This is the vessel of a commercial pasta cooker, and it must hold at least 18.9 L to the brim with a standard 300 mm bore. A strainer hangs in it: a 298 mm locating step enters the mouth, a seat sloping 30° bears on the mouth's edge at about 304 mm diameter, and a cup 286 mm across reaches 235 mm below the rim, with at least 40 mm of water wanted under it. A loose lid with a 318 mm flange rests on the strainer's own rim, 49.5 mm higher, or on the pot's rim when the strainer is out.

Below, a 5 mm aluminium layer and a steel cap are bonded on; they are hollow by 0.5 mm over a flat 100 mm middle, falling to nothing at 250 mm diameter. Two handle plates, 34 mm high and curved to 302 mm, are centred 37 mm below the rim, each lifting 140 N. Expect salted boiling water, detergent and 10,000 pots a year.

Salt water and a deep shape call for 304 stainless, here 1 mm thick. With a 300 mm bore, 18.9 L needs 267 mm of depth. A height of 288 mm gives 20.2 L and leaves about 52 mm under the strainer.

The pot is drawn from a blank about 660 mm across. That is 2.2 times its diameter, so it takes two draws with an anneal between. The 20 mm heel helps the metal flow and leaves no sharp corner to clean.

The wall is a plain cylinder, 302 mm outside, which suits the curved handle plates. At the top it turns out into a flat rim of 318 mm that matches the lid's flange. The inside of that bend has a 4 mm radius, a smooth round for the strainer's sloping seat. The rim's cut edges are broken by 0.3 mm.

The floor follows the 0.5 mm hollow, so the aluminium below keeps an even thickness.

The part in OpenSCAD (millimetres):

```openscad
/* Pot. Z points up from the underside of the floor's outer ring; the top of the rim, from which the brief measures down, is at Z = 288. */

$fn = 96;

BODY_R = 151;  // outside of the wall; the mouth is the 30 cm cookware size
RIM_R = 159;
RIM_BEND = 3;  // under the rim
RIM_EDGE = 0.3;  // the rim's trimmed edge is broken above and below
POT_T = 1;
POT_H = 288;
HEEL = 20;
HOLLOW = 0.5;  // all three layers are dished inward, so that the pot stands on a ring and can't spin
HOLLOW_FLAT = 50;  // a flat middle, then a shallow cone down to that ring
HOLLOW_R = 125;

under_rim = POT_H - POT_T;
slope = atan2(HOLLOW, HOLLOW_R - HOLLOW_FLAT);

// points of an arc about c, from angle a to angle b, both ends included
function arc(c, r, a, b) =
    let (n = max(1, ceil($fn * abs(b - a) / 360)))
    [for (i = [0 : n]) let (t = a + (b - a) * i / n) c + r * [cos(t), sin(t)]];

module profile() {
    polygon(concat(
        // outside, from the axis to the rim
        [
            [0, HOLLOW],
            [HOLLOW_FLAT, HOLLOW],
            [HOLLOW_R, 0]
        ],
        arc([BODY_R - HEEL, HEEL], HEEL, -90, 0),
        arc([BODY_R + RIM_BEND, under_rim - RIM_BEND], RIM_BEND, 180, 90),
        // the rim's broken edge
        [
            [RIM_R - RIM_EDGE, under_rim],
            [RIM_R, under_rim + RIM_EDGE],
            [RIM_R, POT_H - RIM_EDGE],
            [RIM_R - RIM_EDGE, POT_H]
        ],
        // inside, back to the axis
        arc([BODY_R + RIM_BEND, under_rim - RIM_BEND], RIM_BEND + POT_T, 90, 180),
        arc([BODY_R - HEEL, HEEL], HEEL - POT_T, 0, -90),
        [[HOLLOW_R + POT_T * tan(slope / 2), POT_T]],
        arc([HOLLOW_FLAT, HOLLOW], POT_T, 90 - slope, 90),
        [[0, HOLLOW + POT_T]]
    ));
}

rotate_extrude($fn = 360) profile();
```
